- Job: keep spray from a leaking water valve or pipe, at up to 6 bar, off the electronics in the same rear bay of a laboratory machine.
- Datum, mm: x from mid-width, y back from the machine's front, z up from the bench.
- The bay runs from a steel bulkhead at y = 590 to a removable rear cover at y = 658. Its floor is at z = 70 and the left panel's inner face at x = −576.
- That panel has a rear flange at y 656 to 658, reaching in to x = −554.
- Wet parts: valve at x = −515, z = 119; pipe elbow at x = −270, z = 132; level sensor at x = −225, z = 155, ahead of the bulkhead. For pipes and sensor the bulkhead is open from x = −380 to −203, from the floor up to z = 177.
- Electronics start at x = 40. Cables run above z = 215.
- One cable bundle, a 3 mm cable and two thin wires, must come down at x = −225, y = 615, in a grommet for a 14 mm hole, with a 10 mm bore.
- Needed: 200 a year.

Spray can travel sideways and upwards, so the wet corner needs a wall and a roof. Both come from one strip of 2 mm DC01 with a single bend. The wall stands at x = −190 from the floor to z = 215, and the roof runs left from it to the side panel. Bulkhead, floor, side panel and rear cover bound the other sides, which face away from the electronics. The bulkhead's opening ends 11 mm short of the wall, so spray through it goes forward, out of the bay.

The sheet is 67.5 mm deep. It meets the bulkhead, where it is welded, and stops 0.5 mm short of the rear cover and the left panel, so both can be fitted without forcing. A notch at the rear left corner clears the panel's flange.

The cable hole is in the roof, near the wall and away from the valve. Its grommet covers the sheet's edge, but the cables fill less than a fifth of its 10 mm bore. The pipe elbow is only 45 mm to the left and 83 mm below, so its spray could pass up through an open bore to the electronics' side. Once the cables are in, the bore is therefore filled around and between them with neutral-cure silicone, over the grommet's full height of 6 mm, which must cure before water is connected. The notch also leaves a hole in the roof: a slot 2.5 mm wide (656 − 653.5) and 22 mm long in front of the panel's flange, with the valve below it. It is filled with the same silicone, as is the 1 mm gap at the flange's end, once the left panel is on and before the rear cover is fitted. Both fillings are made at assembly, so the model shows the openings without them. Whoever changes the cables or takes off the left panel has to cut the silicone there and renew it afterwards. The part is powder coated after welding, as it may stay damp after a leak.

The model, in CadQuery:

```python
"""Splash wall."""

import cadquery as cq

T = 2  # sheet of the cabinet and the wet parts
BOTTOM = 65
DEPTH = 660
SIDE = 578
FLOOR_T = 3
FLOOR = BOTTOM + T + FLOOR_T
WALL = 588  # wet face of the bulkhead
LEVEL_X = -225
SPLASH_X, SPLASH_TOP = -190, 215  # the splash wall parts valve and pipes from the dry bay
CABLE_HOLE = 14

SPLASH_GROMMET = (LEVEL_X, 615, SPLASH_TOP)
BACK = WALL + T

# Sheet folded along a line, with an inner bend radius of T
wall = (
    cq.Workplane("XZ", origin=(0, BACK, 0))
    .moveTo(SPLASH_X, FLOOR)
    .lineTo(SPLASH_X, SPLASH_TOP - 2 * T)
    .tangentArcPoint((SPLASH_X - 2 * T, SPLASH_TOP), relative=False)
    .lineTo(T + 0.5 - SIDE, SPLASH_TOP)
    .lineTo(T + 0.5 - SIDE, SPLASH_TOP - T)
    .lineTo(SPLASH_X - 2 * T, SPLASH_TOP - T)
    .tangentArcPoint((SPLASH_X - T, SPLASH_TOP - 2 * T), relative=False)
    .lineTo(SPLASH_X - T, FLOOR)
    .close()
    .extrude(-(DEPTH - T - 0.5 - BACK))
)

# for the side panel's flange; the gap left around it is filled with silicone at assembly
notch = (
    cq.Workplane("XY", origin=(-SIDE, DEPTH - 3 * T - 0.5, FLOOR))
    .box(25, 3 * T + 0.5, SPLASH_TOP - FLOOR, centered=False)
)
# the grommet's bore is filled with silicone around the cables
grommet_hole = cq.Workplane("XY", origin=SPLASH_GROMMET).circle(CABLE_HOLE / 2).extrude(-12)

result = wall.cut(notch).cut(grommet_hole)
```
